The cook sets a grill's heat by turning one knob, often with wet or greasy fingers. It sits on a thermostat's shaft that stands square to a sloping panel. Heights are from the panel, and radii from the shaft's axis, in mm.

- Shaft: 6 round with a flat that leaves 4.6, ending at height 14.7. It turns 270 degrees between its own stops.
- A ring on the panel keeps water from the shaft. It lies between radii 19 and 21 and is 7 high; the knob has to cover it.
- Inside the ring, a stub 7 high comes in to radius 9.5, and two screw heads, 3.4 high, come in to radius 10.
- A mark on the panel begins at radius 34 and must stay visible.
- A bright disc with the settings, 50 across and 0.8 thick, goes on the front.
- Mains parts lie behind, so it must not feed a flame. Rain, sun and warmth from the bowl reach it.
- 60,000 a year.

The ring and the mark set the form: a hollow cap that reaches over the first and ends short of the second. The skirt is 66 mm across, which also gives wet fingers a good lever, and 19 mm high. Its inside is 9 mm clear of the ring, so water that gets under the edge runs off the panel and not over the ring.

The material is flame-retardant PBT with 30% glass, which stays stiff when warm. Skirt and top are about 2.5 mm thick.

The hub is 11 mm across at its foot, inside the stub and the screw heads. A plain moulded socket would loosen on the shaft, so I leave room for a bought spring clip, 0.4 mm thick and 11 mm long. The socket is the shaft's section plus 0.53 mm all round, 12 mm deep, with slight draft that the clip's barbs take up. Over the 13 mm from the skirt's edge to the clip's inner end, the draft takes 0.11 mm. An allowance of 0.48 would leave only 0.37 mm round the shaft there, 0.03 too little for the clip; 0.53 leaves 0.42.

The front has a recess of 50.5 mm, as deep as the disc, which is glued in flush. Everything draws along the axis, so a two-plate mould without slides makes it, gated under the skirt's edge.

The part in CadQuery (millimetres):

```python
"""Knob. z = 0 is the skirt's edge, 1.3 above the panel."""

from math import sqrt
import cadquery as cq

KNOB_R = 33
KNOB_H = 19
DIAL_R = 25
DIAL_T = 0.8
SPINDLE_D = 6
SPINDLE_FLAT = 4.6
SOCKET_Z = 2
CLIP_L = 11
CLIP_T = 0.4


def spindle_section():
    """6 mm control spindle with a 4.6 flat."""
    r = SPINDLE_D / 2
    flat = SPINDLE_FLAT - r
    half = sqrt(r**2 - flat**2)
    return cq.Workplane("XY").moveTo(-half, flat).threePointArc((0, -r), (half, flat)).close()


seat = KNOB_H - DIAL_T
knob = (
    cq.Workplane("XZ")
    .polyline([(KNOB_R, 0), (KNOB_R - 1.5, KNOB_H), (DIAL_R + 0.25, KNOB_H), (DIAL_R + 0.25, seat), (0, seat), (0, SOCKET_Z), (5.5, SOCKET_Z),
               (5.8, seat - 2.5), (KNOB_R - 3.8, seat - 2.5), (KNOB_R - 2.5, 0)])
    .close()
    .revolve(360, (0, 0, 0), (0, 1, 0))
)

# top rim, root of the hub under the top, inside of the skirt
for edge_r, fillet_r in [(KNOB_R - 1.5, 6), (5.8, 0.8), (KNOB_R - 3.8, 3)]:
    knob = knob.edges("%CIRCLE").filter(lambda e: abs(e.radius() - edge_r) < 0.01).fillet(fillet_r)

# socket for the spring clip, whose barbs take up the draft; 0.13 leaves the clip room at its inner end, where the draft has taken 0.11
socket = spindle_section().offset2D(CLIP_T + 0.13).extrude(SOCKET_Z + CLIP_L + 1, taper=0.5)

result = knob.cut(socket)
```
